A robot's tray lifts off for service and must not come off by itself. Four of these, welded to its underside, locate it on four upright posts: 800 a year.

Datum: the post's axis and its top face. The post is 20 across, its outer edge chamfered by 0.5, and has a socket 14 wide and 12 deep. An M4 set screw comes in from the side, 6 below the top. The tray is 3 mm stainless sheet.

Tray and frame are both weldments, so a post may stand up to 1.5 mm away from where the tray expects it; all four must still drop in. The front ones carry about 400 N each with a full tray. Indoors, wiped daily.

Being welded to a stainless tray, the peg is 304 too. It is round all over, so it is turned from 20 mm bar and parted off.

A head 20 across and 3 thick sits on the post's rim. Roughly 130 mm² of contact takes 400 N at 3 MPa. It also gives the weld some metal beside the thin sheet.

Below it the shank is 11 in diameter, which leaves 1.5 all round in the 14 mm socket, just the scatter that has to be taken up. It is 11 long, so it never touches bottom, and its tip is chamfered by 1.

With that much play, the set screw cannot rely on a drilled dimple. Instead a neck, 8 across and 5 wide, is centred 6 below the head. The 4 mm screw enters it from any side, and its shoulder stops the tray from lifting.

The part in OpenSCAD (millimetres):

```openscad
// Tray peg. Welded under the tray; a set screw in its neck locks it in its spacer

$fn = 96;
eps = 0.01;

SPACER_D = 20;
PEG_L = 11;
PEG_FLANGE = 3;
PEG_D = 11;
PEG_NECK = 8;
NECK_L = 5;
NECK_AT = 6;
PEG_LINE = [
    [0, -PEG_L],
    [PEG_D / 2 - 1, -PEG_L],
    [PEG_D / 2, 1 - PEG_L],
    [PEG_D / 2, 0],
    [SPACER_D / 2, 0],
    [SPACER_D / 2, PEG_FLANGE],
    [0, PEG_FLANGE]
];

module ring(bore, outside, length) {
    difference() {
        cylinder(d = outside, h = length);
        translate([0, 0, -eps])
            cylinder(d = bore, h = length + 2 * eps);
    }
}

module peg() {
    difference() {
        rotate_extrude()
            polygon(PEG_LINE);
        translate([0, 0, -NECK_AT - NECK_L / 2])
            ring(PEG_NECK, SPACER_D, NECK_L);
    }
}

peg();
```
